Two posts hold up the plate under the rear hood of a low warehouse vehicle, which makes 600 a year. Each stands on a 6 mm steel shelf whose top is 150 mm above the floor and which has a 9 mm hole on the post's axis, and it carries an 8 mm plate whose underside is at 243 mm, with a countersunk 6.6 mm hole on the same axis. When someone steps on the hood's corner, 970 N presses down 55 mm off the axis.

The distance between shelf and plate sets the length at 93 mm. The load is off the axis, so the post needs a wide foot more than a strong shaft. I saw it from 40 × 40 mm aluminium profile, 6063-T6, and tap both ends.

Under the foot load the post tips about its edge, 20 mm from the screw. The screw then holds 970 N × 35/20 = 1.7 kN, which suits an M8 below and an M6 above. A narrower post would raise that pull quickly.

The profile has four 13 mm bores, which save weight and leave a solid core about 17 mm across in the middle for the threads. The M8 thread is 18 mm deep and the M6 thread 14 mm, each with room for the drill's run-out. The sawn ends are the seats, so they must be square to the axis.

The model, in CadQuery:

```python
"""Rear post. z runs up from its foot on the shelf, 150 mm above the floor."""

import cadquery as cq

PITCH = {3: 0.5, 4: 0.7, 5: 0.8, 6: 1, 8: 1.25}
TAP_DRILL = {3: 2.5, 4: 3.3, 5: 4.2, 6: 5, 8: 6.8}
HOOD_RIM_Z = 251
BEARER_T = 8
BEARER_Z = HOOD_RIM_Z - BEARER_T
SHELF_Z = 150
POST_W = 40
POST_THREAD = 18
POST_TOP_THREAD = 14


def tap_blind(body, face, d, depth):
    """Tapped holes with the drill's run-out below them."""
    body = body.faces(face).workplane().hole(d, depth)
    return body.faces(face).workplane().hole(TAP_DRILL[d], depth + 3 * PITCH[d])


foot = SHELF_Z

post = (
    cq.Workplane("XY")
    .rect(POST_W, POST_W)
    .extrude(BEARER_Z - foot)
    .edges("|Z")
    .fillet(7)
    .faces(">Z")
    .workplane()
    .rarray(21, 21, 2, 2)
    .hole(2 * 6.5)
)
post = tap_blind(post, "<Z", 8, POST_THREAD)
post = tap_blind(post, ">Z", 6, POST_TOP_THREAD)

result = post
```
